Three of these cut the grass under a robotic mower, so we need 90,000 a year, plus spares. Each hangs on a shouldered screw at 64 mm radius on a disc that turns at 3400 rpm, and must swing freely right round. The shoulder is 6.4 mm across and leaves a gap 1 mm high under a 9 mm head. The blade's tip has to cut at 90 mm radius; a fixed guard ring stands at 95 mm.

It meets wet grass, sand and the odd stone. It should fold back from a stone and carry little energy. Owners replace it themselves, so it should be cheap and last as long as it can.

A light blade carries little energy, so I make it 35 x 18 x 0.6 mm, under 3 g. It is blanked from soft 420 stainless strip, then hardened, which gives a lasting edge that doesn't rust away in wet grass.

The hole lies 26 mm from the tip, which puts the cut at 90 mm. At 6.6 mm it turns freely on the shoulder, and the 0.6 mm thickness leaves 0.4 mm of play under the head. At speed the blade pulls with about 25 N; beside the hole that is only some 4 MPa.

Both long edges are ground at 20 degrees, down to a 0.1 mm land that resists chipping. When one edge is dull, the owner turns the blade over and the other leads.

CAD program (OpenSCAD, mm):

```openscad
// Blade.

$fn = 96;

blade = [35, 18, 0.6];
blade_hole = [9, 6.6];  // the hole from the inner end, and its size
blade_bevel = 20;
blade_land = 0.1;
corner = 0.5;
eps = 0.01;

length = blade[0];
width = blade[1];
t = blade[2];

module blade_blank() {
    inner = blade_hole[0];
    hole = blade_hole[1];
    linear_extrude(t)
        difference() {
            translate([length / 2 - inner, 0])
                offset(r = corner)
                    square([length - 2 * corner, width - 2 * corner], center = true);
            circle(d = hole);
        }
}

// The wedge ground off the edge at +y, its slope carried on past both faces.
module bevel() {
    out = width / 2 + eps / tan(blade_bevel);
    rotate([90, 0, 90])
        linear_extrude(60, center = true)
            polygon([
                [out, blade_land - eps],
                [out, t + eps],
                [width / 2 - (t - blade_land + eps) / tan(blade_bevel), t + eps]
            ]);
}

difference() {
    blade_blank();
    for (a = [0, 180])  // both long edges are ground
        rotate([0, 0, a]) bevel();
}
```
